Sliding doors on a small robot run on acetal rollers, and each roller needs a fixed axle that also keeps it from coming off. The axle stands on a 2 mm steel carrier with a 4.5 mm hole, through which an M4 × 8 screw comes from the back; the roller is 16 mm in diameter and 10.45 mm long, with an 8 mm bore and, in its free end, a recess 10.6 mm wide and 2.75 mm deep. That free end runs close to the guide's wall, so nothing may stand out of it. In running the roller presses with about 10 N at 130 mm/s, dry and indoors, and 16,000 axles are used each year.

Sixteen thousand small round parts suit a bar lathe. I use 303 stainless, which cuts freely and gives the dry acetal a surface that won't rust.

The bar is 10 mm, which is also the head's diameter, so the head needs no turning on its rim. It overlaps the 8 mm bore by 1 mm all round and fits the 10.6 mm recess. The shank is 7.75 mm, which leaves 0.25 mm of running play.

Length sets the end play. The recess floor lies 10.45 − 2.75 = 7.7 mm from the carrier, and the head begins at 9.5 − 1.5 = 8.0 mm, so the roller floats by 0.3 mm. The head ends about 1 mm inside the roller.

The M4 thread runs right through, and the screw fills 6 mm of it. Bearing pressure is 10 / (7.75 × 7.7) = 0.17 MPa, at a rubbing speed of 63 mm/s, which is light duty for acetal.

The pin must be held while its screw is tightened. A plain round head would lie out of reach of pliers, about 1 mm inside the roller, and the pin would turn with the screw. So the head's outer face has a slot right across, 1.3 mm wide and 1 mm deep, which a driven saw cuts on the lathe. It takes a screwdriver with a 1.2 × 8 mm blade, which passes into the 10.6 mm recess. The thread opens the middle 4 mm of the slot, so the blade bears on 2 mm at each side. Under the slot 0.5 mm of the head stays whole, to keep the roller on.

The part in build123d (millimetres):

```python
"""Roller pin; z = 0 is the head's outer face, and the chamfered end stands on the carrier."""

from build123d import *

LEAD_IN = 0.5
PIN_D, PIN_L, PIN_COLLAR_D, PIN_COLLAR = 7.75, 9.5, 10, 1.5
SLOT_W, SLOT_DEPTH = 1.3, 1  # for a 1.2 x 8 screwdriver blade
CUT = Mode.SUBTRACT


def rod(d, z0, z1, at=((0, 0),), mode=Mode.ADD):
    with Locations(*[(x, y, (z0 + z1) / 2) for x, y in at]):
        Cylinder(d / 2, abs(z1 - z0), mode=mode)


with BuildPart() as pin:
    rod(PIN_D, 0, PIN_L)
    chamfer(pin.edges().sort_by(Axis.Z)[-1], LEAD_IN)
    rod(PIN_COLLAR_D, 0, PIN_COLLAR)
    rod(4, 0, PIN_L, mode=CUT)
    Box(2 * PIN_COLLAR_D, SLOT_W, 2 * SLOT_DEPTH, mode=CUT)  # holds the pin while its screw is tightened

result = pin.part
```
